A cable chain follows a robot's carriage over 1,500 mm, and this part joins the chain's moving end to the underside of a 4 mm sheet floor on that carriage. Taking the chain's centre line and its two M5 screws as datum, these screws stand at ±27 mm across and come from below through a 5 mm foot that is 80 mm wide and 29 mm long; the floor's two M5 screws come from above, 24 mm further along and ±17 mm across. A circuit board stands on the floor, and the M3 stud of one of its posts comes 2 mm out below, in line with the chain's screws and 26 mm across, on the side toward the carriage's middle. The chain's seat lies 14 mm below the floor, the pull with the weight stays under 50 N, and production is 400 a year.

The load is small, so the job is to fill a 14 mm gap and turn one screw pattern into another. A plain aluminium block does that without bends or welds: a bar 80 mm wide and 14 mm thick, sawn to 78 mm, drilled and tapped.

The width matches the chain's foot, and the length carries the whole foot and reaches past the floor's screws.

All four holes are M5 threads right through, save the top 3 mm of one, and the bar is drilled and tapped from one side. A 12 mm screw from above engages 8 mm after the floor; one from below engages 7 mm after the chain's foot. The two pairs are 24 mm apart along the chain, so the screws can't meet inside the block.

The chain screw's hole toward the carriage's middle is opened to 6.5 mm, 3 mm deep from the top, to clear the board post's stud. The stud stands 1 mm off the centre of this hole, so it reaches 1 + 1.5 = 2.5 mm from that centre, and the M5 thread alone would leave only about 2.1 mm. The opening leaves 3.25 mm, and 1 mm under the stud's tip; the 11 mm of thread below still gives the chain's screw its 7 mm. The block is fitted with the opening up: turned over, it still takes all four screws, but the stud jams on the thread.

CAD program (CadQuery, mm):

```python
"""Chain hanger, drawn where it sits on the carriage: x along the chain, z up.

The chain's centre line is at y = -245, its two screws at x = -58, and the floor's underside at z = 36.
"""

import math
import cadquery as cq

CARRIAGE = cq.Vector(508, 0, 1060)  # the carriage's origin in the robot, from which the block is drawn
FLOOR_Z = 36
HANGER_X, HANGER_HOLES = (-100, -22), [(-34, -262), (-34, -228)]
STUD_OPENING = (6.5, 3)  # diameter, and depth from the top: clears the board post's stud
BIG_LINK = (65, 34, 80)
LOOP_HINGES = 5
CHAIN_FOOT = 3
CHAIN_END_HOLE = 35
CHAIN = dict(size=BIG_LINK, start=cq.Vector(935, -245, 862), links=18, straight=11)  # sets off along -x, loops up


def chain_screws():
    """Where the two screws of the moving end meet its seat."""
    length, height, width = CHAIN["size"]
    start = CHAIN["start"]
    turns = [
        math.radians(180 / LOOP_HINGES * max(0, min(k + 1 - CHAIN["straight"], LOOP_HINGES)))
        for k in range(CHAIN["links"])
    ]
    x = start.x - length * sum(math.cos(turn) for turn in turns) + CHAIN_END_HOLE
    z = start.z + length * sum(math.sin(turn) for turn in turns) + height / 2 + CHAIN_FOOT
    return [cq.Vector(x, start.y + side * (width / 2 - 13), z) for side in (-1, 1)]


seats = [p - CARRIAGE for p in chain_screws()]

hanger = (
    cq.Workplane("XY", origin=(HANGER_X[0], CHAIN["start"].y, seats[0].z))
    .box(HANGER_X[1] - HANGER_X[0], BIG_LINK[2], FLOOR_Z - seats[0].z, centered=(False, True, False))
    .faces(">Z")
    .workplane(origin=(0, 0, FLOOR_Z))
    .pushPoints(HANGER_HOLES + [(p.x, p.y) for p in seats])
    .hole(5)
    .pushPoints([(seats[1].x, seats[1].y)])  # the chain's screw toward the carriage's middle
    .hole(*STUD_OPENING)
)

result = hanger
```
